This is the frame of a small screw-driven stage. Datum: underside, mid-width, idle end; x runs toward the motor. Sizes in mm.
- Two rails, 7 wide and 140 long, centred at x 83, y ±18.5, height 15.2; nine M2 each at 15 pitch; parallel within 0.005.
- Screw axis at height 13.7. Its nut, 27 wide, reaches down to 4.7.
- Motor mount on height 5.3 from x 166.5: M3 threads at x 172.5 and 179.5, y ±22.5; 3 mm pins at x 176, y ±17.2.
- Screw support on height 4.2: M3 screws at x 56.5, y ±10.5; 3 mm pins at x 48, y ±9.5.
- Machine screws, M5 from below: x 8, 58, 108, 158, y ±20.
- Cover screws, M2.5 at height 3.4: sides x 16.5, 83, 149.5; end y ±25.5.
- 711 N down on the rails; 2.8 kN along the screw, pulling support and mount apart.
- 400 a year.

Rails high, nut low: that makes a section with two ribs and a 28 mm channel, which leaves the nut 0.5 mm each side. The section is constant, so I extrude it and mill the underside, sides, seats and channel. About half a solid bar would be chips.

The ribs also give the M5 machine screws 10 mm of thread. Each rail lies against a 1 mm shoulder, and both shoulders are cut in one pass so that they are parallel.

Under the mount only a tongue remains, 5.3 mm thick at the sides and 4.2 in the middle. The 2.8 kN acts 11.3 mm above its centre and bends it to about 180 MPa, with more at the screw counterbores. That rules out 6063-T6, which yields near 170 MPa; 6061-T6 yields at 240.

One pin of each pair enters a round hole and the other a slot across the base, which takes up pitch error while both pins still carry thrust. Shallow troughs in the floor save weight and catch grease.

CAD program (build123d, mm):

```python
"""Base."""

import math
from build123d import *

BODY_W = 60
TRAVEL = 50
OVERTRAVEL = 0.5  # at each end, up to the bumper
MID_X = 84.5  # middle of the stroke
POSE = 19
CARRIAGE_X = MID_X + POSE
STROKE = (-TRAVEL / 2 - OVERTRAVEL - POSE, TRAVEL / 2 + OVERTRAVEL - POSE)
PITCH = {2: 0.4, 2.5: 0.45, 3: 0.5, 4: 0.7, 5: 0.8}
CLEAR = {2: 2.4, 2.5: 3.1, 3: 3.4, 4: 4.5}
THREAD_LEAD_IN = 0.2
LEAD_IN, EDGE_BREAK = 0.4, 0.3
DRILL_POINT = 140
PLATE_T = 1.5
PLATE_SCREW_Y = 25.5
COVER_FOOT_T = 1.7
COVER_SCREW_PITCH, SKIN_SCREW_Z = 66.5, 3.4
SKIN_SCREW_D = 2.5
SKIN_TAP = 5.5
RAIL_Y, RAIL_TOP = 18.5, 20
RAIL_W = 7
RAIL_H = 4.8
RAIL_HOLES = 9
RAIL_PITCH = 15
BASE_X, BASE_L, BASE_T = PLATE_T, 183.5, 5.3
BASE_W = BODY_W - 2 * COVER_FOOT_T
CHANNEL_W, FLOOR_T, RIB_Y, RIB_L = 28, 4.2, 24, 165
RIB_H = RAIL_TOP - RAIL_H
LEDGE_H = 6  # as extruded; the tongue is milled down from it
TROUGH_W, TROUGH_DEPTH, TROUGH_R, TROUGH_XS = 24, 1.5, 8.5, ((4, 42), (62, 152))  # in the channel floor, on each side of the tail support
SHOULDER_H = 1  # each rail lies against a shoulder; both are cut in one pass, which sets the rails parallel
FOOT_GRID, FOOT_TAP = (50, 40), 10  # eight M5 holes from below
RAIL_TAP = 4.5
DOWEL_SLIP_D = 3.03
DOWEL_SLOT_W, DOWEL_SLOT_L = 3.05, 4  # the far dowel of each pair lies in a slot, which takes up the error of their pitch
TONGUE_CBORE_D, TONGUE_CBORE_H = 6, 3.2
NOSE_X = 168
JOINT_X = 9.5
JOINT_PITCH = 7
JOINT_Y = 22.5
DOWEL_Y = 17.2
BRACKET_X = 39.5
BRACKET_L = 31
BUMPER_L = 6
TAIL_X = CARRIAGE_X + STROKE[0] + BRACKET_X - BRACKET_L - BUMPER_L
TAIL_SCREW_X, TAIL_SCREW_Y, TAIL_DOWEL_X, TAIL_DOWEL_Y = -3.5, 10.5, -12, 9.5  # two dowels place it and take the thrust
SIDES = (-1, 1)
RAIL_XS = [(k - (RAIL_HOLES - 1) / 2) * RAIL_PITCH for k in range(RAIL_HOLES)]
COVER_XS = [k * COVER_SCREW_PITCH for k in (-1, 0, 1)]
FOOT_POINTS = [((k - 1.5) * FOOT_GRID[0], s * FOOT_GRID[1] / 2) for s in SIDES for k in range(4)]
JOINT_POINTS = [(JOINT_X + k * JOINT_PITCH / 2, s * JOINT_Y) for s in SIDES for k in SIDES]
TAIL_SCREW_POINTS = [(TAIL_SCREW_X, s * TAIL_SCREW_Y) for s in SIDES]
BASE_DOWELS = [(NOSE_X - BASE_X + JOINT_X, DOWEL_Y, BASE_T), (TAIL_X - BASE_X + TAIL_DOWEL_X, TAIL_DOWEL_Y, FLOOR_T)]  # each pair: x, half pitch, level
DOWN = (Align.CENTER, Align.CENTER, Align.MAX)


def on(point, normal):
    """A place on a face, its z pointing out of the metal."""
    return Plane(origin=point, z_dir=normal).location


def core_depth(d, depth):
    """How deep the tap drill runs at full diameter under a blind thread."""
    return depth + 2 * PITCH[d]


def hole(d, depth, lead_in=0.0):
    """A flat-bottomed or through hole at the current locations."""
    Cylinder(d / 2, depth, align=DOWN, mode=Mode.SUBTRACT)
    if lead_in:
        Cone(d / 2 - lead_in, d / 2 + lead_in, 2 * lead_in, align=DOWN, mode=Mode.SUBTRACT)


def drilled(d, depth):
    """A blind hole that ends in the drill's point."""
    hole(d, depth)
    with Locations((0, 0, -depth)):
        Cone(0, d / 2, d / 2 / math.tan(math.radians(DRILL_POINT / 2)), align=DOWN, mode=Mode.SUBTRACT)


def tapped(d, depth):
    """A blind thread with its lead-in and the tap drill's run-out."""
    hole(d, depth, THREAD_LEAD_IN)
    drilled(d - PITCH[d], core_depth(d, depth))


def base_outline(stock=0.0):
    """Corners (y, z, radius) of the base's section; with stock, the extrusion before its underside, sides and channel are milled."""
    side, wall, top = BASE_W / 2 + stock, CHANNEL_W / 2 - stock, RIB_H + SHOULDER_H
    half = [(side, -stock, 0), (side, LEDGE_H, 0), (RIB_Y, LEDGE_H, 1), (RIB_Y, top, 0.5), (wall, top, 0), (wall, FLOOR_T + stock, 0)]
    return half + [(-y, z, r) for y, z, r in reversed(half)]


def profile(plane, corners):
    """A sketch on that plane through corners (u, v, radius)."""
    with BuildSketch(plane) as sketch:
        with BuildLine():
            Polyline([corner[:2] for corner in corners], close=True)
        make_face()
        for u, v, radius in corners:
            if radius:
                fillet(sketch.vertices().sort_by_distance((u, v, 0))[0], radius)
    return sketch.sketch


mid, nose = MID_X - BASE_X, NOSE_X - BASE_X
with BuildPart() as base:
    extrude(profile(Plane.YZ, base_outline()), BASE_L, dir=(1, 0, 0))
    chamfer(base.edges().group_by(Axis.Z)[0], EDGE_BREAK)
    with BuildSketch(Plane.XY.offset(BASE_T)):  # tongue
        with Locations((RIB_L, 0)):
            Rectangle(BASE_L - RIB_L, BASE_W, align=(Align.MIN, Align.CENTER))
    extrude(amount=RIB_H, mode=Mode.SUBTRACT)
    with BuildSketch(Plane.XY.offset(RIB_H)):  # rail seats
        Rectangle(RIB_L, 2 * RAIL_Y + RAIL_W, align=(Align.MIN, Align.CENTER))
    extrude(amount=SHOULDER_H, mode=Mode.SUBTRACT)
    with BuildSketch(Plane.XY.offset(FLOOR_T)):  # troughs that save weight and catch grease
        for x0, x1 in TROUGH_XS:
            with Locations(((x0 + x1) / 2, 0)):
                RectangleRounded(x1 - x0, TROUGH_W, TROUGH_R)
    extrude(amount=-TROUGH_DEPTH, mode=Mode.SUBTRACT)
    with Locations([(mid + x, s * RAIL_Y, RIB_H) for s in SIDES for x in RAIL_XS]):
        tapped(2, RAIL_TAP)
    with Locations([on((mid + x, y, 0), (0, 0, -1)) for x, y in FOOT_POINTS]):
        tapped(5, FOOT_TAP)
    with Locations([on((nose + x, y, 0), (0, 0, -1)) for x, y in JOINT_POINTS]):
        hole(CLEAR[3], BASE_T)
        hole(TONGUE_CBORE_D, TONGUE_CBORE_H)
    for x, y, z in BASE_DOWELS:
        with Locations((x, -y, z)):
            hole(DOWEL_SLIP_D, z, LEAD_IN)
        for rim, depth, taper in ((0, z, 0), (2 * LEAD_IN, LEAD_IN, 45)):  # the slot and its lead-in
            with BuildSketch(Plane((x, y, z), (0, 1, 0), (0, 0, -1))):
                SlotOverall(DOWEL_SLOT_L + rim, DOWEL_SLOT_W + rim)
            extrude(amount=depth, taper=taper, mode=Mode.SUBTRACT)
    with Locations([(TAIL_X - BASE_X + x, y, FLOOR_T) for x, y in TAIL_SCREW_POINTS]):
        hole(3, FLOOR_T, THREAD_LEAD_IN)
    with Locations([on((mid + x, s * BASE_W / 2, SKIN_SCREW_Z), (0, s, 0)) for s in SIDES for x in COVER_XS]):
        tapped(SKIN_SCREW_D, SKIN_TAP)
    with Locations([on((0, s * PLATE_SCREW_Y, SKIN_SCREW_Z), (-1, 0, 0)) for s in SIDES]):
        tapped(SKIN_SCREW_D, SKIN_TAP)

result = base.part
```
